- This is the outer top cover of a robotic mower, and the piece it is carried by.
- Datum: ground under the drive axle's middle, nose toward −y, z up, mm.
- Fixed from below by six screws, seats at (±150,−300,190), (±150,−175,220), (±88,130,228).
- A top panel and a control deck hang in it: panel screws (±134,−98), (±127,30) at z227; deck screws (±120,−280), (±134,−207) at z209. With the hatch they fill an opening about 243 wide, from y−315 to 86.
- A 54 mm lidar dome stands at (0,−364,216), tilted 18° forward.
- Wheels of 210 mm turn at z105, x±151 to ±205.
- Each flank takes a glued trim insert between y−150 and −70, z126 to 247.
- Two charging contacts, 2 mm thick with their tops at z162.5, lie under the nose's lip, x±84 to ±131, y−457 to −400.
- Under the lower edge come the front fascia, 0.5 mm below lip and cheeks, the bumper, top at z107, and the rear apron, top at z108.
- Carrying load in one hand: 230 N, jerks included.
- Whole mower within 470 wide, 310 high.
- Sun, rain, hose. 100,000 a year.

Sun all season decides for ASA, moulded with a 3.5 mm wall. The form draws upward off its core and parts at the lower edge. Only the two insert windows and the hand hole need slides.

The wheel arches have a radius of 121 mm about z101, which leaves 12 mm over the tyre for grass.

The hand hole, 110 × 32 mm, is in the tail. Above it an upright bar about 2.4 mm thick and 25 mm deep runs between the two rear screw bosses, so the load goes straight into the screws. With 230 N spread over a 100 mm hand, the bar alone sees 115 × 63 / 250 = 29 MPa. Ten cross ribs, 10 mm apart, widen the grip for the fingers.

The lidar's hole is 60.4 mm wide, 3.2 mm clear of the dome all round, and countersunk so that its edge doesn't stand in the view. Each window has a ledge 2.4 mm wide and 1.8 mm deep, for the glue.

The part in CadQuery (millimetres):

```python
"""Shell."""

from math import radians, tan
import cadquery as cq

WALL = 3
HEAVY = 3.5
FINE_DRAFT = 0.6
BOSS = 8
PILOT = 3.3
SIDES = (1, -1)  # left, right
HULL = [
    [(0, -470, 165), (60, -470, 164), (110, -470, 159), (136, -470, 151), (144, -470, 136), (150, -470, 121), (153, -470, 108), (156, -470, 92)],
    [(0, -425, 196), (60, -425, 195), (116, -425, 187), (147, -425, 175), (156, -425, 152), (161, -425, 130), (164, -425, 110), (166, -425, 92)],
    [(0, -365, 218), (63, -365, 217), (119, -365, 209), (154, -365, 197), (162, -365, 170), (168, -365, 141), (172, -365, 115), (174, -365, 92)],
    [(0, -290, 238), (65, -290, 237), (121, -290, 228), (157, -290, 218), (165, -290, 188), (171, -290, 152), (176, -290, 119), (178, -290, 92)],
    [(0, -215, 250), (64, -215, 249), (123, -215, 241), (160, -215, 234), (167, -215, 200), (174, -215, 159), (180, -215, 123), (183, -215, 92)],
    [(0, -150, 258), (64, -150, 257), (123, -148, 251), (161, -145, 245), (167, -155, 207), (175, -168, 165), (182, -173, 125), (185, -174, 92)],
    [(0, -105, 261), (64, -105, 260), (123, -105, 256), (161, -106, 249), (168, -123, 210), (176, -140, 166), (183, -148, 127), (187, -150, 92)],
    [(0, -70, 263), (62, -70, 262), (121, -70, 258), (167, -78, 248), (201, -90, 218), (203, -122, 175), (204, -133, 129), (206, -132, 92)],
    [(0, -30, 264), (61, -30, 263), (119, -30, 259), (167, -37, 248), (213, -48, 225), (216, -83, 179), (217, -105, 132), (219, -107, 92)],
    [(0, 20, 264), (59, 20, 263), (116, 20, 259), (164, 20, 248), (214, 15, 225), (221, 0, 182), (224, -15, 134), (226, -20, 92)],
    [(0, 75, 261), (56, 75, 260), (110, 75, 257), (153, 75, 247), (189, 75, 215), (205, 70, 178), (215, 65, 135), (220, 65, 92)],
    [(0, 125, 257), (52, 125, 255), (100, 125, 251), (135, 125, 242), (157, 125, 210), (176, 125, 173), (197, 125, 134), (209, 125, 92)],
    [(0, 175, 247), (46, 175, 246), (88, 175, 242), (114, 175, 231), (131, 175, 201), (149, 175, 167), (174, 175, 131), (194, 175, 92)],
]
NOSE = [(0, -461), (60, -459), (110, -448), (138, -430), (156, -404), (172, -374), (209, -303)]  # plan of the lip
TAIL = [(0, 158), (60, 157), (115, 154), (152, 146), (178, 125), (202, 103), (240, 66)]  # plan at the sill
TAIL_RISE = [(85, 0), (125, 1.5), (165, 3), (205, 5), (232, 7), (252, 18), (272, 42)]  # height, set-back
LIP_Z, SILL_Z, ARCH_R, ARCH_Z = 166, 109, 121, 101
CHEEK = [(-412, LIP_Z), (-357, SILL_Z)]  # the shell's edge from the lip down to the sill
OPENING = [(0, -315), (48, -314), (86, -307), (109, -269), (121, -215), (122, -150), (120, -65), (113, 25), (108, 68), (92, 83), (50, 85), (0, 86)]
RIM_BEVEL_W, RIM_BEVEL_DEEP = 10, 3  # round the rear of the opening
SHELL_MOUNTS = [(150, -300, 190), (150, -175, 220), (88, 130, 228)]
HANDLE_W, HANDLE_Z = 110, (196, 228)  # hand hole in the tail
SEAM_Y = -145
PANEL_FOOT = 224
PANEL_EARS = [(134, -98), (127, 30)]
LEDGE_W, LEDGE_DEEP = 2.4, 1.8  # of the side inserts' seats
DECK_FOOT, DECK_EARS = 206, [(120, -280), (134, -207)]
LIDAR_Y, LIDAR_Z, LIDAR_TILT, DOME_R = -364, 216, 18, 27
CONTACT_Z, CONTACT_T = 160.5, 2


def both(places):
    """Places on the left side, then their mirror images."""
    return [(side * x, *rest) for side in SIDES for x, *rest in places]


def lean(height, draft):
    return abs(height) * tan(radians(draft))


def post(at, d, tip, root, draft=FINE_DRAFT):
    """An upright round of diameter d at the height tip, which widens by its draft toward the height root."""
    return cq.Solid.makeCone(d / 2, d / 2 + lean(root - tip, draft), abs(root - tip), cq.Vector(at[0], at[1], tip), cq.Vector(0, 0, root - tip))


def pad(at, w, l, root, tip):
    """An upright block, w by l at the height root, which narrows by its draft toward the height tip."""
    plane = cq.Plane(origin=(at[0], at[1], root), xDir=(1, 0, 0), normal=(0, 0, tip - root))
    return cq.Workplane(plane).rect(w, l).extrude(abs(tip - root), taper=FINE_DRAFT).val()


def turned(profile):
    """A profile of (radius, z) revolved about z."""
    return cq.Workplane("XZ").polyline(profile).close().revolve(360, (0, 0, 0), (0, 1, 0)).val()


def blend(points, steps=2):
    """Points on the smooth curve that the given ones steer, from the first to the last."""
    p = [cq.Vector(point) for point in points]
    p = [p[0] * 2 - p[1], *p, p[-1] * 2 - p[-2]]
    weights = [((1 - t) ** 3, 3 * t**3 - 6 * t**2 + 4, -3 * t**3 + 3 * t**2 + 3 * t + 1, t**3) for t in (k / steps for k in range(steps))]
    return [sum((q * (w / 6) for q, w in zip(p[i : i + 4], ws)), cq.Vector()) for i in range(len(p) - 3) for ws in weights] + [p[-2]]


def whole(half):
    return [(-x, *rest) for x, *rest in half[:0:-1]] + list(half)


def curve(points):
    return cq.Edge.makeSpline(points, parameters=list(range(len(points))))


def skin(rows, back, depth=0.0, ruled=False):
    """A solid lofted through symmetric sections and closed toward back. With depth, its surface lies so far inside."""
    grid, back = [blend(whole(row)) for row in rows], cq.Vector(back)
    grid = grid if ruled else list(zip(*map(blend, zip(*grid))))
    along, wires = cq.Vector(0, 1, 0) if back.z else cq.Vector(0, 0, 1), []
    for i, row in enumerate(grid):
        before, after = grid[max(i - 1, 0)], grid[min(i + 1, len(grid) - 1)]
        normals = [(row[min(j + 1, len(row) - 1)] - row[max(j - 1, 0)]).cross(after[j] - before[j]).normalized() for j in range(len(row))]
        normals = [n - along * n.dot(along) for n in normals]
        inward = depth if normals[len(row) // 2].dot(back) > 0 else -depth
        points = [p + n * (inward / n.dot(n)) for p, n in zip(row, normals)]
        closing = cq.Wire.makePolygon([points[-1], points[-1] + back, points[0] + back, points[0]])
        wires.append(cq.Wire.assembleEdges([curve(points), *closing.Edges()]))
    return cq.Solid.makeLoft(wires, ruled)


def level(plan, z, shift=0.0, narrow=0.0):
    return [(x * (1 - narrow / plan[-1][0]), y + shift, z) for x, y in plan]


def outline(half, z, grow=0.0):
    """The closed symmetric curve that a half plan steers, grown outward."""
    ring = [(x, y, z) for x, y in half + [(-x, y) for x, y in half[-2:0:-1]]]
    points = blend(ring[-1:] + ring + ring[:2])[2:-3]
    points = [p + (points[(i + 1) % len(points)] - points[i - 1]).normalized().cross(cq.Vector(0, 0, grow)) for i, p in enumerate(points)]
    return cq.Wire.assembleEdges([cq.Edge.makeSpline(points, periodic=True)])


def shaft(half, low, high):
    """An upright prism on a half plan; low and high are (z, grow)."""
    return cq.Solid.makeLoft([outline(half, *low), outline(half, *high)], True)


def top(depth=0.0):
    return skin(HULL, (0, 0, -10 - depth), depth)


def hull(depth=0.0):
    """The shell's outer form, or what lies so deep under it."""
    nose = skin([level(NOSE, 60, -2, -1.4), level(NOSE, 290, 4, 1.6)], (0, 600, 0), depth, True)
    tail = skin([level(TAIL, 60)] + [level(TAIL, z, -back) for z, back in TAIL_RISE[1:]], (0, -600, 0), depth)
    return top(depth).intersect(nose).clean().intersect(tail).clean()


def under_rim():
    """All that lies under the shell's lower edge: lip, cheeks, sills and wheel arches."""
    reach = (ARCH_R**2 - (SILL_Z + 6 - ARCH_Z) ** 2) ** 0.5
    cheek_corners = cq.selectors.BoxSelector((-1, CHEEK[0][0] - 1, SILL_Z - 1), (1, CHEEK[1][0] + 1, LIP_Z + 1))
    return (
        cq.Workplane("YZ", origin=(-300, 0, 0))
        .moveTo(-560, LIP_Z)
        .lineTo(*CHEEK[0])
        .lineTo(*CHEEK[1])
        .lineTo(-reach - 0.5, SILL_Z)
        .lineTo(-reach, SILL_Z + 6)
        .threePointArc((0, ARCH_Z + ARCH_R), (reach, SILL_Z + 6))
        .lineTo(reach + 0.5, SILL_Z)
        .lineTo(260, SILL_Z)
        .lineTo(260, 20)
        .lineTo(-560, 20)
        .close()
        .extrude(600)
        .edges(cheek_corners)
        .fillet(14)
        .val()
    )


def height(body, at):
    """The height of a body's upper surface over a place."""
    line = cq.Edge.makeLine(cq.Vector(at[0], at[1], 0), cq.Vector(at[0], at[1], 400))
    return max(vertex.Z for vertex in line.intersect(body).Vertices())


def hang_bosses(shell, wall, places):
    """Screw bosses from the underside of the curved top down to (x, y, z), cored up to the top."""
    underside, middle = top(wall), top(wall / 2)
    roofs = [height(underside, place) for place in places]
    bosses = [post(place, BOSS, place[2], roof + 6).intersect(middle) for place, roof in zip(places, roofs)]
    cores = [post(place, PILOT - 0.3, roof - 1.5, place[2] - 1, 0.5) for place, roof in zip(places, roofs)]
    return shell.union(cq.Workplane().newObject(bosses)).cut(cq.Workplane().newObject(cores))


LIDAR = cq.Location(cq.Vector(0, LIDAR_Y, LIDAR_Z), cq.Vector(1, 0, 0), LIDAR_TILT)


def insert_outline(grow):
    """A side insert seen along the axle."""
    rear, front = [(-135, 126), (-111, 181), (-70, 221)], [(-105, 247), (-132, 187), (-150, 126)]
    wire = cq.Workplane("XY").moveTo(*rear[0]).threePointArc(*rear[1:]).lineTo(*front[0]).threePointArc(*front[1:]).close().val()
    face = cq.Face.makeFromWires(wire)
    face = face.fillet2D(7, [v for v in face.Vertices() if v.Y > 200])
    face = face.fillet2D(4, [v for v in face.Vertices() if v.Y < front[-1][1] + 0.1])
    return face.outerWire().offset2D(grow)[0]


def insert_prism(grow=0.0):
    """An insert's outline drawn inward with draft."""
    wire = insert_outline(grow + 0.7).moved(cq.Location(cq.Plane.named("YZ", (-250, 0, 0))))
    return cq.Solid.extrudeLinear(cq.Face.makeFromWires(wire), cq.Vector(102, 0, 0), FINE_DRAFT)


def insert_window():
    """The right side insert's window with the ledge round it."""
    return insert_prism(0.15).cut(hull(LEDGE_DEEP)).fuse(insert_prism(-LEDGE_W))


def hand_hole():
    low, high = HANDLE_Z
    profile = cq.Sketch().rect(HANDLE_W + 2, high - low + 2).vertices().fillet(13)
    return cq.Workplane("XZ", origin=(0, 200, (low + high) / 2)).placeSketch(profile).extrude(62, taper=1).val()


def rim_bevel(depth=0.0):
    """What the bevel takes from the rim of the top opening, or the same so much deeper. It fades out toward the hatch."""
    surface, edge, sections = top(), outline(OPENING, 0), []
    for k in range(-14, 15):
        where = 0.5 + k * 0.0205
        p, out = edge.positionAt(where), edge.tangentAt(where).cross(cq.Vector(0, 0, 1))
        deep = RIM_BEVEL_DEEP * min(1, (14 - abs(k)) / 6)
        lip, near, far = p - out * 3.5, p - out * 2, p + out * (RIM_BEVEL_W + 2)
        low, high = (height(surface, (v.x, v.y)) + rise - depth for v, rise in ((near, 0.2 - 1.25 * deep), (far, 0.2 + 0.15 * deep)))
        corners = [(near.x, near.y, low), (far.x, far.y, high), (far.x, far.y, high + 6), (lip.x, lip.y, high + 6)]
        sections.append(cq.Wire.makePolygon([cq.Vector(*corner) for corner in corners], close=True))
    return cq.Solid.makeLoft(sections)


def plain_shell():
    """The upper shell before its two side windows and its hand hole are opened."""
    middle = top(WALL / 2)
    shell = cq.Workplane(obj=hull()).cut(hull(HEAVY)).cut(under_rim())
    # The top opening is hemmed and bevelled behind the hatch
    behind = cq.Solid.makeBox(280, 100 - (SEAM_Y + 14), 50, cq.Vector(-140, SEAM_Y + 14, 230))
    hem = shaft(OPENING, (235, 2.2), (275, 3.2)).intersect(behind).intersect(middle).cut(top(8))
    shell = shell.union(cq.Workplane().newObject([hem, rim_bevel(HEAVY - 0.6).intersect(middle)]))
    shell = shell.cut(cq.Workplane().newObject([shaft(OPENING, (200, 0.9), (280, -0.3)), rim_bevel()]))
    # Carrying handle: the fingers lie under a ribbed bar between the two rear screw bosses
    (reach, bar, _), grip = SHELL_MOUNTS[-1], HANDLE_Z[1] + 0.5
    ribs = [pad((x, bar + 12), 2.4, 24, 262, grip) for x in range(-45, 46, 10)]
    handle = pad((0, bar), 2 * reach - 6, 2.8, 262, grip).fuse(*ribs).clean()
    shell = shell.union(cq.Workplane(obj=handle.intersect(hull(WALL / 2))))
    # Countersunk collar round the lidar
    collar = turned([(0, -6), (32.5, -6), (38, 2), (0, 2)]).moved(LIDAR)
    shell = shell.union(cq.Workplane(obj=collar.intersect(middle)))
    shell = shell.cut(cq.Workplane(obj=turned([(0, -9), (DOME_R + 3.2, -9), (DOME_R + 3.2, -5.4), (36, 7), (0, 7)]).moved(LIDAR)))
    # A rib holds each charging contact down
    holders = [pad((side * 105, -432), 1.8, 14, 182, CONTACT_Z + CONTACT_T + 0.2).intersect(middle) for side in SIDES]
    shell = shell.union(cq.Workplane().newObject(holders))
    ears = [(x, y, PANEL_FOOT + WALL) for x, y in PANEL_EARS] + [(x, y, DECK_FOOT + WALL) for x, y in DECK_EARS]
    return hang_bosses(shell, HEAVY, both(SHELL_MOUNTS + ears))


def make_shell():
    window = insert_window()
    openings = [window, window.mirror("YZ"), hand_hole().cut(hull(HEAVY + 0.3))]
    return plain_shell().cut(cq.Workplane().newObject(openings))


result = make_shell()
```
